Every time a 4.5 kg centrifuge rotor is set on its drive head, this part seats it, centres it and gives the head's latches something to hold, for 40,000 runs and 2,000 rotors a year. From the top of the head's cone as datum, the cone widens downward at 20° from the axis to 39 mm across, a 28 mm cylinder rises above it, and sprung latches swing out to 35 mm with undersides that start at +10.4 mm and rise outward at 15°. The sleeve fits a hub with a 36 mm bore, chamfered 0.5 mm at its mouth, and a lower face at -5.6 mm, and is clamped from below by a ring with a 41.2 mm bore, chamfered 0.4 mm at its ends, and its top at -10.6 mm, using four M4 screws 24.5 mm from the axis; the bench is at -15.6 mm and buckets hang 31 mm from the axis.

Seat and latch face both rub at every change of rotor, so the sleeve is stainless 420, turned, hardened, ground and blackened. Cone and 28 mm bore are ground together, because they set how true the rotor runs.

A 58 mm collar, 5 mm thick, lies between hub and ring and takes the four screws. The 36.03 mm spigot is a light press fit in the hub, with 4 mm of wall round the bore. Its 0.5 mm root radius is small enough to let the collar seat.

Below the collar a 41 mm nose carries the cone to its full 39 mm. It ends 0.5 mm above the bench, so the thin lip is never stood on.

The top face follows the latches at 15°. Pulling the rotor up presses them inward, and friction alone resists that only above a coefficient of tan 15° = 0.27. A greasy face relies on the latch springs, so the hold needs testing.

The model, in build123d:

```python
"""Cone sleeve, upright as in use. Z = 0 is the bench, 15.6 mm below the top of the head's cone."""

from collections import namedtuple
from math import radians, tan
from build123d import *

EDGE, LEAD_IN = 0.4, 0.5
SNUG = 0.03
Screw = namedtuple("Screw", "d pitch head height key core clear")
M4 = Screw(4, 0.7, 7, 2.8, 2.5, 3.3, 4.5)
SCREW_R = 24.5
HUB_D = 58
RING_T = 5
NOSE_D, COLLAR_T, COLLAR_R = 41, 5, 0.5
NOSE_Z = 0.5  # the foot ring keeps the cone's lip off the bench
MOUTH_D, HEAD_D, CONE_ANGLE = 39, 28, 20
CONE_Z = NOSE_Z + (MOUTH_D - HEAD_D) / 2 / tan(radians(CONE_ANGLE))
RAMP_Z, RAMP_ANGLE = 26, 15
HUB_Z = RING_T + COLLAR_T
LATCH_ROOM_D = 36
CREST_Z = RAMP_Z + ((LATCH_ROOM_D + SNUG - HEAD_D) / 2 - LEAD_IN) * tan(radians(RAMP_ANGLE))


def rims(part, *places):
    """The round edges about the Z axis at each (diameter, height)."""
    return [e for e in part.edges().filter_by(GeomType.CIRCLE) for d, z in places
            if abs(2 * e.radius - d) < 0.01 and (e.arc_center - Vector(0, 0, z)).length < 0.01]


spigot = (LATCH_ROOM_D + SNUG) / 2
with BuildPart() as sleeve:
    with BuildSketch(Plane.XZ):
        Polygon((MOUTH_D / 2, NOSE_Z), (NOSE_D / 2, NOSE_Z), (NOSE_D / 2, RING_T), (HUB_D / 2, RING_T), (HUB_D / 2, HUB_Z),
                (spigot, HUB_Z), (spigot, CREST_Z - LEAD_IN), (spigot - LEAD_IN, CREST_Z), (HEAD_D / 2, RAMP_Z),
                (HEAD_D / 2, CONE_Z), align=None)
    revolve()
    chamfer(rims(sleeve, (NOSE_D, NOSE_Z), (HUB_D, RING_T), (HUB_D, HUB_Z)), EDGE)
    fillet(rims(sleeve, (NOSE_D, RING_T), (2 * spigot, HUB_Z)), COLLAR_R)
    with PolarLocations(SCREW_R, 4):
        Hole(M4.clear / 2)

result = sleeve.part
```
